Eight wire forks, each 2.1 x 0.4 mm, need an insulating holder in the rear of a metal jack, and the same piece must latch the jack into its panel. From the middle of the jack's face: forks stand at 2.9 pitch in two rows 5.5 above and below the axis, on a board whose rear is 12.8 back, and end 22 back; a cap slides over them. The metal chamber, 12.8 x 14.2, has side windows 12.8 to 14.1 back, 2.55 below to 2.15 up. Two spring fingers, which earth the lower jaw, run back along its sides to 18.2, 2.8 to 4.1 below the axis; there they need the room from 5.45 off the middle outward. The panel's upper edge seats 11.5 up, 8.2 to 9.9 back. A finger should release it with under 30 N, and a pull on the plug puts about 10 N on this edge. Hinge bars of 1.1 mm, 14.7 back and 8.75 above and below, must be kept seated; the lower one is necked to clear 8.95 down. Indoors to 60 °C, flame-retardant; 1,000,000 a year.

One moulding has to insulate, snap and flex, which points to a tough plastic. Nylon would flex well but softens in damp air; PC-ABS V0 keeps its stiffness and fills thin walls.

A 1.3 mm plate carries towers with a pocket for each fork and a 1.5 mm gap for each wire. Two walls reach forward to back the board, and two side arms snap into the windows.

The latch arm springs from the plate's top and runs forward under the panel's upper edge, 9.8 mm wide. It tapers from 1.45 mm at the root to 1.2 mm, with a 0.6 mm root radius, to spread the bending. Hooks 1.1 mm high stand ahead of the panel, and stops behind it take the plug's pull.

Ribs under the latch close the upper hinge seats. Two fingers close the lower ones; they are 1.05 mm thick at the tip and 1.5 mm at the root, so that they mould soundly. The piece draws along the jack's axis, with one slide for the latch's groove.

The part in CadQuery (millimetres):

```python
"""IDC housing."""

import math

import cadquery as cq

WIDTH = 14.5
HEIGHT = 19.5
SIDE, TOP = WIDTH / 2, HEIGHT / 2
DRAFT, PLAY, EDGE_R, CORNER_R = 0.5, 0.1, 0.3, 1
FACE_Z = 16.2 / 2
GROOVE_Y, GROOVE_W, GROOVE_SPAN, HOOK_H = 8.2, 1.7, 19.6, 1.1
STOP_Y = GROOVE_Y + GROOVE_W
WINDOW_Y, WINDOW_Z = (12.8, 14.1), (-2.55, 2.15)
LEAD_IN = 0.2
SHOULDER_X = 5.45
BOND_Z = (-4.1, -2.8)
LATCH_X = 9.8 / 2
LATCH_Z = GROOVE_SPAN - FACE_Z
LATCH_T = (1.2, 1.45)
LATCH_TIP, LATCH_TIP_R = 4.6, 0.25
LATCH_BACK_Y, LATCH_BACK_R, LATCH_ROOT_R = 17.05, 2.5, 0.6
LATCH_LAND, NOSE_X, BACKSTOP_X, BACKSTOP_END = 0.35, 2.1, (2.7, 3.7), 12.35
RIB_Y, RIB_Z, RIB_W = 12.9, 9.7, 1
DISH, DISH_RIM, DISH_TILT = (2.8, 5.6), (3.1, 7), 2.5
BOARD_Z = 7
BOARD_Y = 11.2
BOARD_T = 1.6
BOARD_BACK = BOARD_Y + BOARD_T
WALL, HOUSING_X, PLATE_Y, TOWER_END, TOWER_T = 1, 6.25, (17.2, 18.5), 22.2, 2.4
BARB_X, ARM_T, SKIRT_T = 6.8, 0.95, 1.2
FINGER_X, FINGER_Y, FINGER_T = (1.65, 4.4), (13.2, 15.4), (1.05, 1.5)  # tip and root
AXIS_Z = 10
IDC_PITCH = 2.9
IDC_Z = 5.5
IDC_W = 2.1
IDC_T = 0.4
WIRE_GAP = 1.5
IDC_XS = [(i - 1.5) * IDC_PITCH for i in range(4)]
IDC_PLACES = [(x, z) for z in (IDC_Z, -IDC_Z) for x in IDC_XS]
CAP_X = 6.2
CAP_KEY_X = 5.1
CAP_KEY_W = 2


def front(y):
    """Sketch plane (x, z) at y; it extrudes toward the face."""
    return cq.Workplane("XZ", origin=(0, y, 0))


def level(z):
    return cq.Workplane("XY", origin=(0, 0, z))


hook_z, under = LATCH_Z + HOOK_H, [LATCH_Z - t for t in LATCH_T]
tip, crest = (LATCH_TIP, under[0]), (GROOVE_Y - LATCH_LAND, hook_z)
foot = (tip[0] + (crest[0] - tip[0]) * LATCH_T[0] / (hook_z - under[0]), LATCH_Z)

# keystone latch: arm, nose hooks, back stops, thumb dish
housing = (
    cq.Workplane("YZ")
    .moveTo(LATCH_BACK_Y, LATCH_Z)
    .radiusArc((PLATE_Y[1], TOP), LATCH_BACK_R)
    .lineTo(PLATE_Y[1], 0)
    .lineTo(PLATE_Y[0], 0)
    .lineTo(PLATE_Y[0], under[1])
    .lineTo(*tip)
    .lineTo(*foot)
    .close()
    .extrude(LATCH_X, both=True)
)
housing = housing.edges(cq.selectors.NearestToPointSelector((0, *tip))).fillet(LATCH_TIP_R)
housing = housing.edges(cq.selectors.NearestToPointSelector((0, PLATE_Y[0], under[1]))).fillet(LATCH_ROOT_R)

for x in (NOSE_X, -LATCH_X):
    nose = (
        cq.Workplane("YZ", origin=(x, 0, 0))
        .polyline([foot, crest, (GROOVE_Y, hook_z), (GROOVE_Y, LATCH_Z)])
        .close()
        .extrude(LATCH_X - NOSE_X)
    )
    housing = housing.union(nose)

backstop = (
    cq.Workplane("YZ")
    .polyline([(STOP_Y, LATCH_Z), (STOP_Y, hook_z), (STOP_Y + LATCH_LAND, hook_z), (BACKSTOP_END, LATCH_Z)])
    .close()
    .extrude(LATCH_X, both=True)
)
backstop_gap = (
    level(LATCH_Z)
    .polyline([
        (BACKSTOP_X[0], STOP_Y), (BACKSTOP_X[1], BACKSTOP_END),
        (-BACKSTOP_X[1], BACKSTOP_END), (-BACKSTOP_X[0], STOP_Y),
    ])
    .close()
    .extrude(HOOK_H)
)
housing = housing.union(backstop.cut(backstop_gap))

dish = (
    cq.Workplane("XY", origin=(0, LATCH_BACK_Y, LATCH_Z + 0.01))
    .transformed(rotate=(DISH_TILT, 0, 0))
    .ellipse(*DISH)
    .workplane(offset=EDGE_R)
    .ellipse(*DISH_RIM)
    .loft()
)
housing = housing.cut(dish)

# plate; ribs above and fingers below shut the knuckles
plate = (
    front(PLATE_Y[1])
    .moveTo(0, (BOARD_Z - AXIS_Z) / 2)
    .rect(2 * HOUSING_X, BOARD_Z + AXIS_Z)
    .extrude(PLATE_Y[1] - PLATE_Y[0])
)
notches = (
    front(PLATE_Y[1])
    .pushPoints([(s * (SHOULDER_X + SIDE) / 2, sum(BOND_Z) / 2) for s in (1, -1)])
    .rect(SIDE - SHOULDER_X, BOND_Z[1] - BOND_Z[0] + 2 * LEAD_IN)
    .extrude(PLATE_Y[1] - PLATE_Y[0])
)
housing = housing.union(plate.cut(notches))

rib_top = under[0] + PLAY
ribs = (
    front(PLATE_Y[0])
    .pushPoints([(s * (LATCH_X - RIB_W / 2), (RIB_Z + rib_top) / 2) for s in (-1, 0, 1)])
    .rect(RIB_W, rib_top - RIB_Z)
    .extrude(PLATE_Y[0] - RIB_Y, taper=DRAFT)
)
housing = housing.union(ribs)

for end, thickness in zip(FINGER_Y, FINGER_T):
    fingers = (
        level(-AXIS_Z)
        .pushPoints([(s * sum(FINGER_X) / 2, (end + PLATE_Y[0]) / 2) for s in (1, -1)])
        .rect(FINGER_X[1] - FINGER_X[0], PLATE_Y[0] - end)
        .extrude(thickness)
        .edges("|Z")
        .edges("<Y")
        .fillet(CORNER_R)
    )
    housing = housing.union(fingers)

# two walls that bear on the board, and two snap arms
walls = (
    front(PLATE_Y[0])
    .pushPoints([(0, s * (BOARD_Z - SKIRT_T / 2)) for s in (1, -1)])
    .rect(2 * HOUSING_X, SKIRT_T)
    .extrude(PLATE_Y[0] - BOARD_BACK, taper=DRAFT)
)
housing = housing.union(walls)

arm_y, catch_y, lean = WINDOW_Y[0] + PLAY, WINDOW_Y[1] - 2 * PLAY, PLAY / 2
snap_arm = (
    level(WINDOW_Z[0] + PLAY)
    .polyline([
        (HOUSING_X, PLATE_Y[0]), (HOUSING_X + lean, catch_y), (BARB_X, catch_y),
        (BARB_X, catch_y - LEAD_IN), (HOUSING_X, arm_y),
        (HOUSING_X - ARM_T + lean, arm_y), (HOUSING_X - ARM_T, PLATE_Y[0]),
    ])
    .close()
    .extrude(WINDOW_Z[1] - WINDOW_Z[0] - 2 * PLAY)
)
housing = housing.union(snap_arm).union(snap_arm.mirror("YZ"))

# towers with wire gaps and fork grooves, and the cap's key
tower_h = TOWER_END - PLATE_Y[1]
towers = (
    cq.Workplane("ZX", origin=(0, PLATE_Y[1], 0))
    .pushPoints([(IDC_Z, 0), (-IDC_Z, 0)])
    .rect(TOWER_T, 2 * CAP_X)
    .extrude(tower_h, taper=DRAFT)
)
key = (
    cq.Workplane("ZX", origin=(0, PLATE_Y[1], 0))
    .moveTo(0, (CAP_KEY_X + HOUSING_X) / 2)
    .rect(CAP_KEY_W, HOUSING_X - CAP_KEY_X)
    .extrude(tower_h, taper=DRAFT)
)
housing = housing.union(towers).union(key)

# the gaps and grooves are widest at the tower ends
flare = 2 * tower_h * math.tan(math.radians(DRAFT))
for w, t in ((WIRE_GAP, TOWER_T + WALL), (IDC_W + PLAY, IDC_T + PLAY)):
    gaps = (
        front(TOWER_END)
        .pushPoints(IDC_PLACES)
        .rect(w + flare, t + flare)
        .extrude(tower_h, taper=DRAFT)
    )
    housing = housing.cut(gaps)

slots = (
    front(PLATE_Y[1])
    .pushPoints(IDC_PLACES)
    .rect(IDC_W + PLAY, IDC_T + PLAY)
    .extrude(PLATE_Y[1] - PLATE_Y[0])
)
housing = housing.cut(slots)

result = housing
```
